At the elbow of a balancing arm, a body must join the forearm to the plate that turns on the elbow's spindle. We build 150 a year.

Measure from the plate's top face and the elbow's upright axis. The plate is 132 mm wide. On it, on a 72 mm circle, lie eight M8 socket heads, 13 mm across, which must be reachable from above. The forearm begins as a tube, 100 mm outside and 84 mm inside. Its centre line crosses the elbow's axis 73 mm up and falls outward at 15 degrees.

One 8 mm and three 4 mm air hoses rise along the axis and turn into that tube. A sheet cover closes top and back, with two M5 screws in the back, 60 mm apart and 45 mm up. A 5 mm plate, with a 15 mm hole over each screw, is welded into the body's top, flush with its end. The forearm bends the body with up to 1.7 kNm.

The screws must be reached from above and the hoses must turn inside, so the body is a short upright tube. A square one gives the forearm a flat face to be welded to. I saw it from 120 × 5 mm square tube in S235, 126 mm long, and weld it on the plate, where 6 mm remain all round for the seam.

Inside there are 110 mm, and the screw heads need 85. Cut on the slant, the forearm's tube meets the front face from 5 to 109 mm up, so it fits the face. Under it only 5 mm remain above the plate, too little for a torch. So I weld the tube to the body first, all round, and then the body to the plate. For 60 mm under the tube I lay the plate's seam from inside, before the top plate goes in. The forearm pulls hardest at its tube's crown, in the middle of the front wall and 55 mm from each side wall. The top plate lies 12 mm above the crown and carries the pull across to the side walls, so it must not be left out. At the foot, 1.7 kNm gives 1,700,000 / 81,000 = 21 MPa.

A 40 mm hole, 57 mm up in the front wall, lets the hoses into the forearm. It lies on the tube's centre line, well inside its 84 mm bore. Two holes in the back wall are tapped M5 for the cover.

The model, in CadQuery:

```python
"""Hub.

It stands on z = 0, the plate's top face. NECK_TOP, HUB_Z, HUB_BASE and FORE_Z are heights above a pivot further down, from which that face is 322 up.
Disc, pads, anvil and shim belong to a brake under the plate and set the plate's height.
"""

from math import radians, tan
import cadquery as cq

DISC_T = 6
PAD_T = 4.8
PAD_GAP = 0.2
PAD_SHIM = 1  # sets the fixed pad's gap; picked from 0.5 to 1.5 at assembly
ANVIL_T = 10
ANVIL_Z = -DISC_T - PAD_GAP - PAD_T  # the face that carries the fixed pad
NECK_TOP = 290
HUB_Z = NECK_TOP - ANVIL_Z + ANVIL_T + PAD_SHIM
HUB_FOOT_T = 10
HUB = 120
HUB_WALL = 5
HUB_H = 126
HUB_COVER_SCREW = (30, 45)
HUB_WAY = 40
FORE_Z = 395
FORE_SLOPE = 15


def rounded_box(w, h, r):
    return cq.Workplane("XY").rect(w, w).extrude(h).edges("|Z").fillet(r)


def box_section(w, wall, h):
    return rounded_box(w, h, 2 * wall).cut(rounded_box(w - 2 * wall, h, wall))


HUB_BASE = HUB_Z + HUB_FOOT_T
HUB_COVER_SCREWS = [(y, HUB_COVER_SCREW[1]) for y in (HUB_COVER_SCREW[0], -HUB_COVER_SCREW[0])]
HUB_WAY_Z = round(FORE_Z - HUB / 2 * tan(radians(FORE_SLOPE))) - HUB_BASE


def make_hub():
    way = cq.Workplane("YZ", origin=(HUB / 2, 0, HUB_WAY_Z)).circle(HUB_WAY / 2).extrude(-HUB_WALL)
    screws = cq.Workplane("YZ", origin=(-HUB / 2, 0, 0)).pushPoints(HUB_COVER_SCREWS).circle(5 / 2).extrude(HUB_WALL)
    return box_section(HUB, HUB_WALL, HUB_H).cut(way).cut(screws)


result = make_hub()
```
